A black control panel has a small four-way jog lever that operators in tinted visors fail to find. This part makes its place stand out.
- It goes under the lever's panel nut: M12 bush, standing 6 mm out of the panel; nut 15 mm across flats and 2.5 mm high.
- Neighbours, from the lever's axis: a stop button's edge 31 mm to the left, a socket's edge 32 mm below, the panel's edge 51 mm above.
- No load beyond the nut; gloves and spatter wear the surface.
- 40 a year.

The job is contrast, so this is a white plate on a black panel: 1.5 mm 5052 aluminium, laser-cut, tumbled and powder-coated white.

It is an upright strip of 22 × 62 mm. The width shows 3.5 mm of white on each side of the 15 mm nut and keeps well away from the stop button. The height makes it the only tall white mark on the panel, and ends 1 mm above the socket.

One 12.3 mm hole in the middle takes the bush, and the nut already there holds the plate. Plate and nut together take 4 mm of the bush's 6 mm, so all of the nut's thread is used. Corners have a 1.5 mm radius, so gloves don't catch.

The part in CadQuery (millimetres):

```python
"""Jog plate."""

import cadquery as cq


SHEET = 1.5
JOG_BUSH = 12
BUSH_PLAY = 0.3  # added to the bush's diameter for its hole
JOG_PLATE_W = 22
JOG_PLATE_H = 62


result = (
    cq.Workplane("XY")
    .rect(JOG_PLATE_W, JOG_PLATE_H)
    .extrude(SHEET)
    .edges("|Z")
    .fillet(1.5)
    .faces(">Z")
    .workplane()
    .hole(JOG_BUSH + BUSH_PLAY)
)
```
